- Datum: axis of the mounting hole, z = 0 on the mounting plate's face, disk toward −z, head toward −x.
- Mounting plate: firm front edge at x −4.2. A ball slightly over 2 mm must pass the hole during assembly.
- Head: pivots on a small dome at x −11.2, which this part presses toward the disk with 25 ±1.5 mN.
- Disk surface: 0.38 below z = 0. Beyond the plate there is 0.8 free above.
- Motion: follows the disk up and down by flexing, but must not bend or twist elsewhere. Seeks accelerate it at 60,000 rad/s², 21 to 33 mm from the arm's pivot.
- Sealed, clean air.
- Quantity: 8,000,000 a year, four to a disk drive.

The part must be soft in one short place and stiff everywhere else. One strip of 301 spring steel, 0.05 thick, does both.

A window leaves two legs, each 0.45 wide and 1.1 long, in front of the plate's edge. These are the spring. At the edge the moment is 0.025 × 7.0 = 0.175 N mm, which gives about 470 MPa, well within hard 301. The legs bend about 5.7° under load, so a degree of error costs 4.4 mN. An unbroken strip 2.6 wide would cost nearly three times that.

From x −5.5 to −10.9 both edges are turned up 75° as rails, away from the disk, which keep the tapering beam straight. The tip stays flat where it presses on the dome. The hole is 2.2, so the ball passes.

A progressive die makes it and overbends the hinge. Each beam is then weighed at its working height and bent back to 25 mN.

The model, in CadQuery:

```python
"""Load beam. The window leaves two hinge legs, which are the spring. Edge rails keep the rest straight, and the tip presses on the flexure's dimple."""

import math

import cadquery as cq

BEAM_T = 0.05
SWAGE_X = -20.8
SWAGE_D = 2.2
HEAD_X = -32
HINGE = (-4.2, -5.3)
DIMPLE = (HEAD_X - SWAGE_X, 0)
RAIL, RAIL_R, RAIL_ANGLE, RAIL_LEG = [(HINGE[1] - 0.2, 1.3), (-10.9, 0.3)], 0.2, 75, 0.15


def mirrored(half):
    return [(x, -y) for x, y, *_ in half] + [(x, y) for x, y, *_ in half[::-1]]


def rail_point(r, angle, leg=0):
    """A point of the rail's section, at radius r of the bend and then along the leg."""
    a = math.radians(angle)
    return (r * math.sin(a) + leg * math.cos(a), RAIL_R + BEAM_T / 2 - r * math.cos(a) + leg * math.sin(a))


# Half of the outline; a third number is that corner's own radius.
BEAM = [(DIMPLE[0] - 0.5, RAIL[1][1], 0.2), RAIL[1], RAIL[0], (HINGE[0], RAIL[0][1], 0.2), (-3.6, 2.2, 0.3), (2.4, 2.2, 0.5)]
BEAM_WINDOW = mirrored([(HINGE[1], 0.85), (-2.2, 0.85)])

beam = cq.Workplane("XY").polyline(mirrored(BEAM)).close().extrude(-BEAM_T)
for x, y, *radius in BEAM:
    if radius:
        beam = beam.edges("|Z").filter(lambda e: abs(e.Center().x - x) < 1e-4).fillet(radius[0])

root, tip = (cq.Vector(*end, -BEAM_T / 2) for end in RAIL)
outer = RAIL_R + BEAM_T
rail = (
    cq.Workplane(cq.Plane(root, (root - tip).cross(cq.Vector(0, 0, -1)), root - tip))
    .moveTo(*rail_point(outer, 0))
    .threePointArc(rail_point(outer, RAIL_ANGLE / 2), rail_point(outer, RAIL_ANGLE))
    .lineTo(*rail_point(outer, RAIL_ANGLE, RAIL_LEG))
    .lineTo(*rail_point(RAIL_R, RAIL_ANGLE, RAIL_LEG))
    .lineTo(*rail_point(RAIL_R, RAIL_ANGLE))
    .threePointArc(rail_point(RAIL_R, RAIL_ANGLE / 2), rail_point(RAIL_R, 0))
    .close()
    .extrude(-(tip - root).Length)
)
beam = beam.union(rail).union(rail.mirror("XZ"))

window = cq.Workplane("XY").workplane(offset=-1).polyline(BEAM_WINDOW).close().extrude(2).edges("|Z").fillet(0.2)
swage_hole = cq.Workplane("XY").circle(SWAGE_D / 2).extrude(1, both=True)

result = beam.cut(window).cut(swage_hole)
```
